On the nose of a plasma gun's spindle, something must clamp the front bearing and give the screwed-on barrel a true seat. Datum: the bearing's front face, z forwards.

- Spindle thread: M30 x 1 in stainless 303, full from z 1.5 onwards.
- Bearing: the inner ring is 34.2 mm outside. Only this ring may be touched.
- Barrel: black anodised aluminium, M30 x 1 on the same thread, 36 mm outside. Its end face draws up at z 7.
- The bearing sits in a 42 mm bore that ends at z 2. The part is tightened before a fixed cover with a 39 mm bore goes over it; it then turns inside that cover at 3,000 rpm.
- The arc's return current, up to 1 A, passes from barrel to spindle here.
- The barrel runs at about 120 °C, and the bearing should stay cooler.
- A knock at the nozzle bends the joint with 28 N m.
- Need: 500 a year.

Two neighbours fix the ends: the bearing at z 0 and the barrel at z 7. Between them I put one threaded ring, 7 mm long, with about 5 turns on the full thread, as this starts only at z 1.5 and the chamfer at the front of the bore takes another 0.4 mm.

Its rear face is only 34 mm across, so it presses the inner ring and nothing else. A short cone widens it to 36 mm, which gives the barrel nearly its full end face to sit on and resists the bending from a knock. Inside the 39 mm cover, 1.5 mm stays free all round.

Two flats, 34 mm apart, take a thin spanner. The bearing's bore hides the first 2 mm of them, which leaves 5 mm to grip before the cover is fitted.

Stainless 304 conducts about a tenth of the heat that aluminium would, which helps the bearing. Left bare, it carries the return current without trouble, but the barrel's anodising insulates: the barrel's thread and end face must be kept free of it, or the barrel can stand live at the arc's voltage. Stainless on the stainless spindle can gall and seize as it is tightened, so the thread gets anti-seize paste. It is turned from tube, and thread and bearing face are cut in one chucking, since a face out of square would tilt the bearing's inner ring.

The part in CadQuery (millimetres):

```python
"""Ring nut. Clamps the front bearing's inner ring, and is the barrel's seat."""

import cadquery as cq

EDGE = 0.4
BEARING_W = 7
S_FRONT_BEARING = 144
S_BARREL = 158
SPINDLE_D = 34
NOSE_THREAD = 30
BARREL_D = 36

S_NUT = S_FRONT_BEARING + BEARING_W

length = S_BARREL - S_NUT
nut = (
    cq.Workplane("XZ")
    .polyline([
        (SPINDLE_D / 2, 0),
        (BARREL_D / 2, 1),
        (BARREL_D / 2, length),
        (NOSE_THREAD / 2, length),
        (NOSE_THREAD / 2, 0),
    ])
    .close()
    .revolve(360, (0, 0, 0), (0, 1, 0))
)

# Its square outside corners are broken.
nut = nut.faces(">Z").edges().chamfer(EDGE)
nut = nut.faces("<Z").edges(cq.selectors.RadiusNthSelector(0)).chamfer(EDGE)

nut = nut.intersect(cq.Workplane("XY").box(SPINDLE_D, 2 * BARREL_D, 2 * length))  # spanner flats

result = nut
```
